The rear of a delivery robot's chassis rests on two castors, and the battery must slide out between them. Datum: floor under the robot's middle, y rearward, z up, mm. 4,000 a year, indoors.

- Castors: plates 60 x 60, top at z 96, centred on (±125, 179), M5 at 46 x 46; up to 230 N each.
- The outer castor screws also clamp the chassis walls' tabs, which lie on top.
- Battery: 150 wide, top at z 118, passes underneath.
- Circuit board 160 x 112 over the battery, on M3 pillars with 6 mm studs at (±70, 105), (±70, 205), (-49, 164), (58, 164).
- Drop sensors at (±136, 223, 108), looking rearward and down at 45°: 9 mm lens, M3 screws 26 apart.
- Connector: M3 at (-91, 166) and (-91, 178).
- Tyre guards underneath: M4 at (±168, 122).
- The cover's lugs slide in below z 96 at x ±100, and its shoulders stop against an edge at y 234.
- Tyres: x ±153 to ±197, up to y 83.

Castors want a plate at z 96, but the battery reaches z 118, so one flat plate can't do both. I bend the middle up into a bridge. Its underside lies at z 123, 5 mm over the battery. The pillars' 6 mm studs come 3 mm out below it, to z 120, so 2 mm is left under their tips. Its legs stand 158 apart, which leaves 4 mm each side. The circuit board stands on top of it.

The piece is 3 mm galvanised steel, laser cut and bent. Three millimetres is enough to tap M3 for pillars, sensors and connector, so these need no nuts. The M5 and M4 holes are plain clearance holes, since castors and guards bring their own threads.

The wings stay flat around the castors, and each wall tab lies right over the outer screws' holes, so the 230 N passes into the wall close to the wheel. At the rear edge a 38 mm wide tab on each side is bent up by 45°, and a 9.5 mm hole in it lets the sensor look through. The front edge starts at y 98, and at 110 behind the tyres, which end at 83.

CAD program (CadQuery, mm):

```python
"""Rear ledge."""

import math
import cadquery as cq

SIDES = (-1, 1)
FAR = 300  # beyond the footprint, for cuts that run right through
PLUG_X = 91
PLUG_Y = -218
SOCKET_HOLES = (40, 52)
THICK = 3
CLEAR = {3: 3.4, 4: 4.5, 5: 5.5, 6: 6.6}  # ISO 273 medium
LEDGE_Z = 96
LEDGE_ROOT_Y = 98
WHEEL_WELL_X = 142
WHEEL_WELL_Y = 110
LEDGE_TOP = LEDGE_Z + THICK
LEDGE_HALF_W, LEDGE_HALF_D = 196, 234
BULKHEAD_HALF_L = 211
BRIDGE_X, BRIDGE_Z, BRIDGE_END_Y = 79, 123, 212  # the battery slides out rearward under it
BRIDGE_TOP = BRIDGE_Z + THICK
GUARD_HALF_L = 132
GUARD_TAB_W = 20
GUARD_SCREW_X = 168
DROP_PITCH = 26
DROP_LENS_D = 9
REAR_DROP_X = 136
DROP_TILT = 45
DROP_TAB_Y, DROP_TAB_W, DROP_TAB_L, DROP_SEAT = 213, 38, 20, 11.5
CASTOR_X = 125
CASTOR_Y = 179
CASTOR_PITCH = 46
POWER_HOLES = (140, 100)
POWER_Y = 155


def grid(a, b):
    """The four corners of a rectangular hole pattern."""
    return [(i * a / 2, j * b / 2) for i in SIDES for j in SIDES]


CASTOR_SCREWS = [(CASTOR_X + i, CASTOR_Y + j) for i, j in grid(CASTOR_PITCH, CASTOR_PITCH)]
GUARD_SCREWS = [(GUARD_SCREW_X, GUARD_HALF_L - GUARD_TAB_W / 2)]
SOCKET_SCREWS = [(-PLUG_X, -(PLUG_Y + y)) for y in SOCKET_HOLES]
POWER_SPOTS = [*grid(*POWER_HOLES), (-49, 9), (58, 9)]
POWER_POSTS = [(x, POWER_Y + y) for x, y in POWER_SPOTS]


def holes(body, points, z, d, depth=12):
    """A hole under each screw of a pattern."""
    top = cq.Workplane("XY", origin=(0, 0, z))
    return body.cut(top.pushPoints(points).circle(d / 2).extrude(-depth))


# the right half of the plate, beside the bridge
x = BRIDGE_X - THICK
plate_x = x + 3 * THICK + 1
plate = (
    cq.Workplane("XY", origin=(0, 0, LEDGE_Z))
    .polyline([
        (plate_x, LEDGE_ROOT_Y),
        (WHEEL_WELL_X, LEDGE_ROOT_Y),
        (WHEEL_WELL_X, WHEEL_WELL_Y),
        (LEDGE_HALF_W, WHEEL_WELL_Y),
        (LEDGE_HALF_W, LEDGE_HALF_D),
        (plate_x, LEDGE_HALF_D),
    ])
    .close()
    .extrude(THICK)
)
plate = (
    plate.edges("|Z")
    .filter(lambda e: e.Center().x > plate_x + 1 and e.Center().y < WHEEL_WELL_Y + 1)
    .fillet(4)
)
plate = (
    plate.edges("|Z")
    .filter(lambda e: e.Center().x > LEDGE_HALF_W - 1 and e.Center().y > LEDGE_HALF_D - 1)
    .fillet(64)
)
tab_x = REAR_DROP_X - DROP_TAB_W / 2
plate = plate.cut(
    cq.Workplane("XY", origin=(tab_x - THICK - 1, BULKHEAD_HALF_L, LEDGE_Z - 1))
    .box(FAR, FAR, THICK + 2, centered=False)
)

# half of the bridge, with its wall and foot
wall_x = x + 2 * THICK
foot_x = wall_x + THICK
bridge = (
    cq.Workplane("XZ", origin=(0, LEDGE_ROOT_Y, 0))
    .moveTo(0, BRIDGE_TOP)
    .lineTo(x, BRIDGE_TOP)
    .tangentArcPoint((wall_x, BRIDGE_Z - THICK), relative=False)
    .lineTo(wall_x, LEDGE_TOP + THICK)
    .tangentArcPoint((foot_x, LEDGE_TOP), relative=False)
    .lineTo(foot_x + THICK, LEDGE_TOP)
    .lineTo(foot_x + THICK, LEDGE_Z)
    .lineTo(foot_x, LEDGE_Z)
    .tangentArcPoint((BRIDGE_X, LEDGE_TOP + THICK), relative=False)
    .lineTo(BRIDGE_X, BRIDGE_Z - THICK)
    .tangentArcPoint((x, BRIDGE_Z), relative=False)
    .lineTo(0, BRIDGE_Z)
    .close()
    .extrude(-(BRIDGE_END_Y - LEDGE_ROOT_Y))
)

# a tab that tilts the drop sensor
s, c = math.sin(math.radians(DROP_TILT)), math.cos(math.radians(DROP_TILT))


def on_tab(along, r):
    """A point (y, z) of the tilted leg, at r from the centre of its bend."""
    return DROP_TAB_Y + r * s + along * c, LEDGE_TOP + THICK - r * c + along * s


tab = (
    cq.Workplane("YZ", origin=(tab_x, 0, 0))
    .moveTo(BULKHEAD_HALF_L, LEDGE_TOP)
    .lineTo(DROP_TAB_Y, LEDGE_TOP)
    .tangentArcPoint(on_tab(0, THICK), relative=False)
    .lineTo(*on_tab(DROP_TAB_L, THICK))
    .lineTo(*on_tab(DROP_TAB_L, 2 * THICK))
    .lineTo(*on_tab(0, 2 * THICK))
    .tangentArcPoint((DROP_TAB_Y, LEDGE_Z), relative=False)
    .lineTo(BULKHEAD_HALF_L, LEDGE_Z)
    .close()
    .extrude(DROP_TAB_W)
)
seat = cq.Plane(origin=(REAR_DROP_X, *on_tab(DROP_SEAT, THICK)), xDir=(1, 0, 0), normal=(0, -s, c))
tab = tab.cut(cq.Workplane(seat).circle((DROP_LENS_D + 0.5) / 2).extrude(-12))
tab = tab.cut(cq.Workplane(seat).pushPoints([(k * DROP_PITCH / 2, 0) for k in SIDES]).circle(3 / 2).extrude(-12))

half = plate.union(bridge).union(tab)
half = holes(half, CASTOR_SCREWS, LEDGE_TOP, CLEAR[5])
half = holes(half, GUARD_SCREWS, LEDGE_TOP, CLEAR[4])

ledge = half.mirror("YZ", union=True)
ledge = holes(ledge, POWER_POSTS, BRIDGE_TOP, 3)
ledge = holes(ledge, SOCKET_SCREWS, LEDGE_TOP, 3)

result = ledge
```
